- Back of a robot's head. Datum: screen centre; x left, y back, z up the face, which leans back 22°; mm.
- Face shell: meets it at y 20; rounded outline, x ±218, z −203 to 199.
- Bulkhead, 10 thick, y 17 to 27: bonded inside the mouth, carries the head.
- Hatch: oval 228 × 166 about (0, 223, 63), leaning 14°.
- Stop switch, 19 mm thread, at the back, z −51.
- Speaker grilles at both sides, y 82, z 2: cap Ø70, spigot Ø62.
- Floor sensors at (±128, 60, −139) and (±123, 121, −116) look out along (±0.18, −0.47, −0.86) and (±0.06, 0.95, −0.30).
- Upright neck enters below, measured level from a line 12 behind the datum: 108 to each side, 62 before and 93 behind at its top, 186 under the datum; 114, 69 and 97 at 220 under it.
- A visitor leans on the crown with 200 N.
- Indoors, painted; 200 a year.

A deep, rounded shell with a visible outside is vacuum-formed from ABS in a hollow tool. Its section narrows from the mouth to the back, 247 mm behind the face, so it comes out in one piece.

The wall is nominally 3 mm, but forming thins it unevenly and only the outside is true. The bulkhead can't rely on the inside, so a rebate is routed in the mouth to y 27, leaving about 2 mm of wall. It centres and stops the bulkhead. At the chin the rebate runs out, so the wall before the neck stays whole.

All openings are cut afterwards: the hatch with 0.5 mm all round, the neck with 1.5 mm, the switch at 19.5 mm, and four 18 mm windows on the sensor beams. The ears are stepped, 70.3 and 62.3 mm, so each grille's cap sits on a flat seat and hides the cut. The seat lies 2 mm under the skin at the ear's middle; as the skin curves away, the step at the cap's edge is 0 to 1 mm deep.

Under 200 N I estimate 16 MPa in the wall, still to be tested.

The model, in CadQuery:

```python
"""Head shell. Only its outside comes true from the tool, so a rebate is routed in its mouth: it centres and stops the bulkhead, however thick the wall is there."""

import functools
import math
from itertools import accumulate
import cadquery as cq

SIDES = (1, -1)  # the robot's left (+x) and right; it looks to -y
WALL = 3
TRIM = 0.1
SEAM_Y, NECK_Z = -15, 614  # the neck's middle line and its top, from the robot's own origin on the floor; the body's rows: height, half width, depth before that line and behind it
BELLY = ((70, 190, 131, 156), (100, 209, 145, 175), (160, 238, 165, 201), (220, 247, 172, 209), (280, 240, 167, 203), (340, 218, 152, 184),
         (400, 183, 129, 156), (460, 152, 107, 131), (520, 129, 87, 110), (580, 114, 69, 97), (640, 105, 58, 90))
BUTTON_HOLE = 19.5
FACE_Y, FACE_Z, FACE_LEAN = -27, 800, 22
HEAD = cq.Plane((0, FACE_Y, FACE_Z), (1, 0, 0), (0, math.sin(math.radians(FACE_LEAN)), math.cos(math.radians(FACE_LEAN))))
HEAD_MID, HEAD_HALF, HEAD_TOP, HEAD_CHIN = -9, 218, 208, 194
HEAD_DEPTH = 247
MOUTH_Y = 20
HEAD_TAPER = 0.03
SQUARE_TOP, SQUARE_CHIN = 2.9, 2.2  # fullness of the outline: 2 is an ellipse
FULL_SIDE, FULL_TOP, FULL_CHIN = 2.8, 2.9, 2.0  # and of the back
NECK_PLAY, GAP, UNDER_HEAD_Z = 1.5, 0.5, 570
PANEL_BACK = 15
HATCH_Y = 223
HATCH_Z = 63
HATCH_LEAN = 14
HATCH_HALF = (114, 83)
HATCH_FULL = 2.15
STOP_Z = -51
EAR_Y = 82
EAR_Z = 2
EAR_D = 70
EAR_SINK = 2
EAR_SPIGOT = 62
EAR_PLAY = 0.3
STEP_WINDOW = 18  # four, under the jaw
SCREEN_PLATE = 2
BULKHEAD = 10
MOUTH_WALL = 2
BULKHEAD_FRONT = PANEL_BACK + SCREEN_PLATE
BULKHEAD_BACK = BULKHEAD_FRONT + BULKHEAD
STEP_X, STEP_Z, STEP_DIP, STEP_SPLAY = 124, -121, 40, 12
STEP_SHEET = 3
STEP_RUN_RISE = 20
STEP_SEAT = 18
STEP_LEGS = (54, 40, 30)  # the front sensor's, the run along the jaw, the rear sensor's


@functools.cache
def curvatures(places, sizes):
    """Of a natural cubic spline, at its knots."""
    steps, bend = [b - a for a, b in zip(places, places[1:])], [0] * len(places)
    slopes = [(b - a) / h for a, b, h in zip(sizes, sizes[1:], steps)]
    for i in list(range(1, len(steps))) * 20:
        bend[i] = (6 * (slopes[i] - slopes[i - 1]) - steps[i - 1] * bend[i - 1] - steps[i] * bend[i + 1]) / (2 * (steps[i - 1] + steps[i]))
    return bend


def smooth(rows, at):
    """The sizes at a place between the rows."""
    places, *columns = zip(*rows)
    k = max(0, min(len(rows) - 2, sum(place <= at for place in places) - 1))
    step = places[k + 1] - places[k]
    t, bends = (at - places[k]) / step, [curvatures(places, size) for size in columns]
    return [size[k] * (1 - t) + size[k + 1] * t - step ** 2 / 6 * t * (1 - t) * ((2 - t) * bend[k] + (1 + t) * bend[k + 1]) for size, bend in zip(columns, bends)]


def turns(count):
    return [k * math.tau / count for k in range(count)]


def loop(points):
    """A smooth closed line through the points."""
    return cq.Wire.assembleEdges([cq.Edge.makeSpline(points, periodic=True, parameters=list(range(len(points) + 1)))])


def outward(spot, s, t, step=1e-4):
    """The normal of the surface spot(s, t), where s runs along a form and t anticlockwise round it."""
    return (spot(s, t + step) - spot(s, t - step)).cross(spot(s + step, t) - spot(s - step, t)).normalized()


def skin(spot, stations, along, inset, count):
    """A loft through the surface's sections at the stations, inset from it."""
    sections = [[spot(s, t) - outward(spot, s, t) * inset for t in turns(count)] for s in stations]
    for end in (0, -1):
        level = sum(point.dot(along) for point in sections[end]) / count
        sections[end] = [point + along * (level - point.dot(along)) for point in sections[end]]
    return cq.Solid.makeLoft([loop(points) for points in sections])


def last_inside(inside, near, far):
    """The value between near and far at which inside() ends."""
    for _ in range(40):
        middle = (near + far) / 2
        near, far = (middle, far) if inside(middle) else (near, middle)
    return near


def belly_spot(side, z, t):
    """side: -1 the front, 1 the rear, whose middle lies at t = pi."""
    wide, front, rear = smooth(BELLY, z)
    return cq.Vector(side * wide * math.sin(t), SEAM_Y - side * (rear if side > 0 else front) * math.cos(t), z)


def head_gauge(point):
    """1 on the head's skin, and less inside it."""
    back, z = (point.y - MOUTH_Y) / (HEAD_DEPTH - MOUTH_Y), point.z - HEAD_MID
    if back >= 1:
        return math.inf
    left = lambda full: (1 - max(back, 0) ** full) ** (1 / full) * (1 - HEAD_TAPER * back)
    high, full, square = (HEAD_TOP, FULL_TOP, SQUARE_TOP) if z > 0 else (HEAD_CHIN, FULL_CHIN, SQUARE_CHIN)
    return (abs(point.x / HEAD_HALF / left(FULL_SIDE)) ** square + abs(z / high / left(full)) ** square) ** (1 / square)


def head_spot(y, t):
    middle, way = cq.Vector(0, y, HEAD_MID), cq.Vector(-math.sin(t), 0, -math.cos(t))
    return middle + way * (1 / head_gauge(middle + way))


def head_plane(start, way):
    """Tangent to the head, where a line from inside meets its skin."""
    start, way = cq.Vector(start), cq.Vector(way)
    spot = start + way * last_inside(lambda far: head_gauge(start + way * far) < 1, 0, 400)
    nudges = [cq.Vector(1e-4, 0, 0), cq.Vector(0, 1e-4, 0), cq.Vector(0, 0, 1e-4)]
    out = cq.Vector(*(head_gauge(spot + nudge) - head_gauge(spot - nudge) for nudge in nudges)).normalized()
    return cq.Plane(spot, cq.Vector(0, 0, 1).cross(out), out)


def mouth_spot(t, inset, y):
    """On the outline where face and head meet."""
    out = (head_spot(MOUTH_Y, t + 1e-4) - head_spot(MOUTH_Y, t - 1e-4)).cross(cq.Vector(0, 1, 0)).normalized()
    return head_spot(MOUTH_Y, t) - out * inset + cq.Vector(0, y - MOUTH_Y, 0)


def head_form(inset=0):
    """The solid back of the head, inset from its skin."""
    start = MOUTH_Y - 2
    return skin(head_spot, [start + (HEAD_DEPTH - start) * (1 - (1 - k / 24) ** 2.5) for k in range(24)], cq.Vector(0, 1, 0), inset, 48)


def rebate_outline():
    """It runs out at the chin, where the wall in front of the neck stays whole."""
    return loop([mouth_spot(t, WALL + 2 * GAP if math.cos(t) > 0.98 else MOUTH_WALL, BULKHEAD_BACK) for t in turns(48)])


def neck_outline():
    """Where the neck enters the head, with play, seen from below."""
    points = []
    for t in turns(24):
        neck = lambda z: belly_spot(-1, z, t + math.pi) if math.cos(t) > 0 else belly_spot(1, z, t)
        crease = neck(last_inside(lambda z: head_gauge(HEAD.toLocalCoords(neck(z))) > 1, 560, NECK_Z))
        out = cq.Vector(crease.x, crease.y - SEAM_Y, 0).normalized()
        points.append(cq.Vector(crease.x, crease.y, UNDER_HEAD_Z) + out * NECK_PLAY)
    return loop([HEAD.toLocalCoords(point) for point in points])


def hatch_points(half_wide, half_high):
    """On the hatch's own plane."""
    full = lambda value: math.copysign(abs(value) ** (2 / HATCH_FULL), value)
    return [(half_wide * full(math.cos(t)), half_high * full(math.sin(t))) for t in turns(16)]


def bore(place, diameter, depth):
    """A drill at the place, reaching both ways from it."""
    return cq.Workplane(place).cylinder(2 * depth, diameter / 2)


HATCH = cq.Plane((0, HATCH_Y, HATCH_Z), (-1, 0, 0), (0, math.cos(math.radians(HATCH_LEAN)), math.sin(math.radians(HATCH_LEAN))))
STOP = head_plane((0, 100, STOP_Z), (0, 1, 0))
STEP_WAYS = [cq.Vector(0, math.sin(math.radians(rise)), -math.cos(math.radians(rise)))
             for rise in (STEP_DIP + FACE_LEAN - 90, STEP_RUN_RISE, 90 + FACE_LEAN - STEP_DIP)]
STEP_KNEES = list(accumulate([way * leg for way, leg in zip(STEP_WAYS, STEP_LEGS)], initial=cq.Vector(0, 0, -STEP_SHEET / 2)))
STEP_SEATS = [(middle, cq.Vector(0, way.z, -way.y))  # the middle of the sheet and the sensor's view
              for middle, way in ((STEP_KNEES[1] - STEP_WAYS[0] * STEP_SEAT, STEP_WAYS[0]), (STEP_KNEES[2] + STEP_WAYS[2] * STEP_SEAT, STEP_WAYS[2]))]
STEP_BRACKETS = [cq.Plane((x * STEP_X, BULKHEAD_BACK, STEP_Z),
                          (math.cos(math.radians(STEP_SPLAY)), 0, x * math.sin(math.radians(STEP_SPLAY))),
                          (0, -1, 0)) for x in SIDES]
STEP_WINDOWS = []
for middle, view in STEP_SEATS:
    for bracket in STEP_BRACKETS:
        sensor = bracket.toWorldCoords(middle + view * (STEP_SHEET / 2))
        way = bracket.toWorldCoords(view) - bracket.origin
        STEP_WINDOWS.append(cq.Plane(head_plane(sensor, way).origin, bracket.xDir, way))

shell = (
    cq.Workplane(obj=head_form())
    .cut(cq.Workplane("XZ", origin=(0, MOUTH_Y + TRIM, 0)).box(500, 500, 10, centered=(True, True, False)))
    .cut(cq.Workplane(obj=head_form(WALL)))
    .cut(cq.Workplane(obj=cq.Solid.extrudeLinear(rebate_outline(), [], cq.Vector(0, -BULKHEAD, 0))))
)

hatch = hatch_points(*(half + GAP for half in HATCH_HALF))
for depth in (30, -30):
    shell = shell.cut(
        cq.Workplane(HATCH)
        .spline(hatch, periodic=True, parameters=list(range(len(hatch) + 1)), makeWire=True)
        .extrude(depth)
    )

neck_way = HEAD.toLocalCoords(HEAD.origin + cq.Vector(0, 0, 60))
shell = shell.cut(cq.Workplane(obj=cq.Solid.extrudeLinear(neck_outline(), [], neck_way)))

shell = shell.cut(bore(STOP, BUTTON_HOLE, 10))
for window in STEP_WINDOWS:
    shell = shell.cut(bore(window, STEP_WINDOW, 20))

for x in SIDES:
    skin_plane = head_plane((0, EAR_Y, EAR_Z), (x, 0, 0))
    ear = cq.Plane(skin_plane.origin - skin_plane.zDir * EAR_SINK, skin_plane.xDir, skin_plane.zDir)
    shell = shell.cut(bore(ear, EAR_SPIGOT + EAR_PLAY, 10))
    shell = shell.cut(cq.Workplane(ear).cylinder(5, (EAR_D + EAR_PLAY) / 2, centered=(True, True, False)))

result = shell
```
